The first two stations of a stamping die share one lower cutting block. It cuts 1.5 mm mild steel, at least 80,000 strokes between sharpenings, with 215 kN. Measure from the die's centre.

- Room: x to 609, y ±197; beyond that, 20 mm guide pins at (562,±207) dip 8 mm below the cutting face. The next block's edge runs (484,−195) (484,−118) (425,−70) (425,90) (453,118) (453,195), with a radius of 12 at the four corners between its ends.
- Bought die buttons, 35 high, have heads 3 wider and 5 high at the foot. Outside 20: (583,42) (588,−98) (511,−113). Outside 16: (539,138) (505,−139) (549,−99). Outside 10: (456,−11) (466,−41) (524,−80) (553,−118).
- Oblong punch, 6 × 12, long in y: (504,100).
- Curved punch, x,y,radius: (437,6) (439,−2) (469,13,8) (485,7,14) (495,−8) (501,−5) (494,9,30) (475,26,22). Its other corners have a radius of 1.5.
- 12 mm pilots: (475,42) (480,−98).
- Lifters, 15.96 across, carry 24 mm spools that sink 3 mm below the cutting face. At y −161: x 521, 556, 587; at y 161: x 483, 524, 585.
- The plate below has M10 threads at (555,180) (462,85) (588,95) (588,−25) (500,−50) (500,−180), and 10 mm dowels at (588,125) (588,−130).

One block is needed this year.

Ten round holes get replaceable buttons, so a worn one doesn't cost the block. Their bores widen at the foot, 5 mm high, for the heads. The plate below traps each head, and a punch that draws back can't lift its button out.

The curved and the oblong openings are cut in the block itself. It is therefore D2, hardened to 60 HRC to keep its edges. Outline and openings are wire cut after hardening, in one holding, so heat treatment can't shift them against each other.

Clearance is 0.1 mm a side, 6.7% of the strip. The openings stay straight for 5 mm, so grinding the face doesn't change their size. Below that the curved one widens by 1 mm a side and the oblong one runs into a 14 mm bore, which frees the slugs. A wire can't cut these steps, so the wider parts are milled from the foot before hardening.

The block is 35 mm thick, level with the buttons. Lifters run in 16 mm bores under pockets 26 mm wide and 4.5 deep. This leaves 1.5 mm under a sunk spool, so it doesn't strike the block. Each sharpening takes from this gap, so the pockets must be sunk deeper before 1.5 mm has been ground off the face.

The part in CadQuery (millimetres):

```python
"""Pierce die block."""

import cadquery as cq

PRESS_FIT = 0.02
STRIP_W = 305
PITCH = 108
FIRST_STATION = 545
CLEARANCE = 0.1  # a side, 6.7% of the strip
EDGE_R = 1.5  # corners of a cutting outline that give no radius of their own


def station(n):
    return FIRST_STATION - (n - 1) * PITCH


def at(n, points):
    """Points of station n, from the die's centre lines."""
    return [(station(n) + x, *rest) for x, *rest in points]


REAR_PILOT, CENTRE_PILOT, SCRAP_PILOT, FRONT_PILOT = (-6, 138), (38, 42), (43, -98), (68, -139)
PIERCES = {  # diameter: places
    12: at(1, [CENTRE_PILOT, SCRAP_PILOT]) + at(2, [(74, -113)]),
    10: at(1, [REAR_PILOT]),
    8: at(2, [FRONT_PILOT, (112, -99)]),
    5: at(2, [(19, -11), (29, -41), (87, -80)]),
    4: at(2, [(116, -118)]),
}
BUTTON_D = {12: 20, 10: 16, 8: 16, 5: 10, 4: 10}  # ISO 8977 die buttons; their heads keep the stripping punch from lifting them
OBLONG_AT = at(2, [(67, 100)])[0]
OBLONG_W = 6
OBLONG_L = 12
PILOT_D = 12
PILOTS = at(2, [CENTRE_PILOT, SCRAP_PILOT])
# outline (x, y, radius), anticlockwise
ARCH = at(2, [(0, 6), (2, -2), (32, 13, 8), (48, 7, 14), (58, -8), (64, -5), (57, 9, 30), (38, 26, 22)])
DIE_T = 35
HEAD_T, HEAD_STEP, HEAD_ROOM = 5, 3, 0.5  # the buttons' heads: height, step and room on the diameter
BLOCK_Y = 195
PLATE_END = 607
SEAM_R, PLATE_R = 12, 3
DIE_LAND = 5
DIE_RELIEF = 1.1
ROUND_RELIEF = 1

# A long die block has round corners, which open its seams at the front and the back.
OUTLINE = [(453, BLOCK_Y), (453, 118, SEAM_R), (425, 90, SEAM_R), (425, -70, SEAM_R), (484, -118, SEAM_R), (484, -BLOCK_Y),
           (PLATE_END, -BLOCK_Y), (PLATE_END, BLOCK_Y)]
SCREWS = [(555, 180), (462, 85), (588, 95), (588, -25), (500, -50), (500, -180)]  # M10
DOWELS = [(588, 125), (588, -130)]  # 10 mm
LIFTER_D = 16
LIFTER_Y = (STRIP_W + LIFTER_D) / 2 + 0.5
LIFTERS = [(x, -LIFTER_Y) for x in (521, 556, 587)] + [(x, LIFTER_Y) for x in (483, 524, 585)]
SPOOL_D = 24
SPOOL_FLANGE = 3
SPOOL_POCKET = SPOOL_D + 2
LIFTER_OVERTRAVEL = 1.5  # left under a spool in the shut die
SPOOL_POCKET_DEPTH = SPOOL_FLANGE + LIFTER_OVERTRAVEL
SCREW_D, SCREW_HOLE, SCREW_SEAT = 10, 11, 18
SINK = 2  # heads lie so far under the face
SEAT_R = 0.75


def rounded(corners, radius):
    """The wire round corners (x, y) or (x, y, radius), anticlockwise."""
    wire = cq.Wire.makePolygon([cq.Vector(*c[:2]) for c in corners], close=True)
    for c in corners:
        x, y, r = (*c, radius)[:3]
        corner = min(wire.Vertices(), key=lambda v: (v.Center() - cq.Vector(x, y)).Length)
        wire = wire.fillet2D(r, [corner])
    return wire


def window(outline, grow, height):
    """A cutter for an outline, widened by grow a side."""
    return cq.Workplane("XY").add(rounded(outline, EDGE_R)).toPending().offset2D(grow).extrude(height)


def seats(places, d, face, floor):
    """Cutters for flat seats with a round corner at the floor."""
    return (
        cq.Workplane("XY", origin=(0, 0, face))
        .pushPoints(places)
        .circle(d / 2)
        .extrude(floor - face)
        .faces(">Z" if floor > face else "<Z")
        .edges()
        .fillet(SEAT_R)
    )


block = cq.Workplane("XY").add(rounded(OUTLINE, PLATE_R)).toPending().extrude(DIE_T)

# screws and dowels
block = block.pushPoints(SCREWS).circle(SCREW_HOLE / 2).cutBlind(DIE_T)
block = block.cut(seats(SCREWS, SCREW_SEAT, DIE_T, DIE_T - SCREW_D - SINK))
block = block.pushPoints(DOWELS).circle((10 + PRESS_FIT) / 2).cutBlind(DIE_T)

# lifters
block = block.pushPoints(LIFTERS).circle(LIFTER_D / 2).cutBlind(DIE_T)
block = block.cut(seats(LIFTERS, SPOOL_POCKET, DIE_T, DIE_T - SPOOL_POCKET_DEPTH))

# pilots
block = block.pushPoints(PILOTS).circle(PILOT_D / 2 + CLEARANCE).cutBlind(DIE_T)

# die buttons
for d, places in PIERCES.items():
    block = block.pushPoints(places).circle(BUTTON_D[d] / 2).cutBlind(DIE_T)
    block = block.cut(seats(places, BUTTON_D[d] + HEAD_STEP + HEAD_ROOM, 0, HEAD_T))

# arch
block = block.cut(window(ARCH, DIE_RELIEF, DIE_T - DIE_LAND))
block = block.cut(window(ARCH, CLEARANCE, DIE_T))

# oblong
block = block.pushPoints([OBLONG_AT]).circle(OBLONG_L / 2 + ROUND_RELIEF).cutBlind(DIE_T - DIE_LAND)
block = (
    block.pushPoints([OBLONG_AT])
    .slot2D(OBLONG_L + 2 * CLEARANCE, OBLONG_W + 2 * CLEARANCE, 90)
    .cutBlind(DIE_T)
)

result = block
```
